We need the sheet that keeps light off the film in a film holder and is pulled out for each exposure. x is measured from the holder's foot.

It runs in side grooves 0.8 mm high and 89 mm across, and covers a window from x = 16 to 117.8. At the foot its tip must enter a groove 1.0 mm high, whose floor is at x = 8.5, by at least 3 mm, to bolt a door there; the slide may overrun its home position by 0.4 mm. Near the head it passes a felt trap that presses on both faces, with soft pads at the edges, 88.0 mm apart between x = 123.6 and 136.2. The user pushes it in by feel, often askew, and either way up. A folded handle grips it from x = 143.8 to 147.8, with 1.4 mm rivets at x = 146.5, 32 mm each side of the middle. Pull is up to 10 N. It lives outdoors, in sun and damp. 40,000 a year.

Black phenolic laminate is opaque, stays flat and takes damp well, and at 0.6 mm it runs in a 0.8 mm groove with 0.2 mm to spare. Two rivets share the 10 N pull: 5 / (1.4 × 0.6) = 6 MPa in the sheet.

It is 140.0 mm long. The tip stops at x = 9.8, which puts it 6.2 mm past the window's edge into the door and leaves 0.9 mm before the groove's floor after overrun. The other end runs 2 mm past the handle's jaws. The width is 88.6 mm, so it can shift only 0.2 mm each way and always presses into both edge pads.

Most of the shaping is at the tip, because it has to find the trap by feel. It starts 1 mm narrower and widens at 4 degrees a side, with 3 mm corner radii and a 0.2 mm bevel on both faces. The bevel runs out within about 10 mm, so the edges that seal on the pads stay square. Drilling, routing and bevelling the upper face are done in one set-up; the sheet is then turned over to bevel the other face.

CAD program (CadQuery, mm):

```python
"""Dark slide. Here x = 0 is its tip, which lies 9.8 mm from the holder's foot."""

from math import radians, tan
import cadquery as cq

LENGTH = 143.4
PLAY = 0.2
SLIDE_SPAN = 89
FLAP_GROOVE_X = 8.5
TRAP_W = SLIDE_SPAN - 2 * PLAY
RIVET_D = 1.4
RIVET_HOLE = RIVET_D + 0.1
HANDLE_GAP = 0.4
HANDLE_GRIP = 4
SLIDE_T, SLIDE_W = 0.6, TRAP_W
SLIDE_X, SLIDE_CORNER_R, SLIDE_BEVEL = FLAP_GROOVE_X + 1.3, 3, 0.2  # the tip
TIP_W, TIP_TAPER = SLIDE_W - 1, 4  # it widens at this angle, and its bevel runs out before the edges that rub the pads
HANDLE_X = LENGTH + HANDLE_GAP
SLIDE_L = HANDLE_X + HANDLE_GRIP + 2 - SLIDE_X
HANDLE_RIVET_X = 2.7
HANDLE_RIVET_YS = (-32, 32)


def make_sheet(length, width, thickness):
    return cq.Workplane("XY").box(length, width, thickness, centered=(False, True, False))


spread = TIP_W / 2 + SLIDE_L * tan(radians(TIP_TAPER))
slide = (
    cq.Workplane("XY")
    .polyline([(0, -TIP_W / 2), (SLIDE_L, -spread), (SLIDE_L, spread), (0, TIP_W / 2)])
    .close()
    .extrude(SLIDE_T)
    .edges("|Z")
    .edges("<X")
    .fillet(SLIDE_CORNER_R)
    .edges("|Y")
    .edges("<X")
    .chamfer(SLIDE_BEVEL)
    .intersect(make_sheet(SLIDE_L, SLIDE_W, SLIDE_T))
    .faces(">Z")
    .workplane(origin=(0, 0, 0))
    .pushPoints([(HANDLE_X + HANDLE_RIVET_X - SLIDE_X, y) for y in HANDLE_RIVET_YS])
    .hole(RIVET_HOLE)
)

result = slide
```
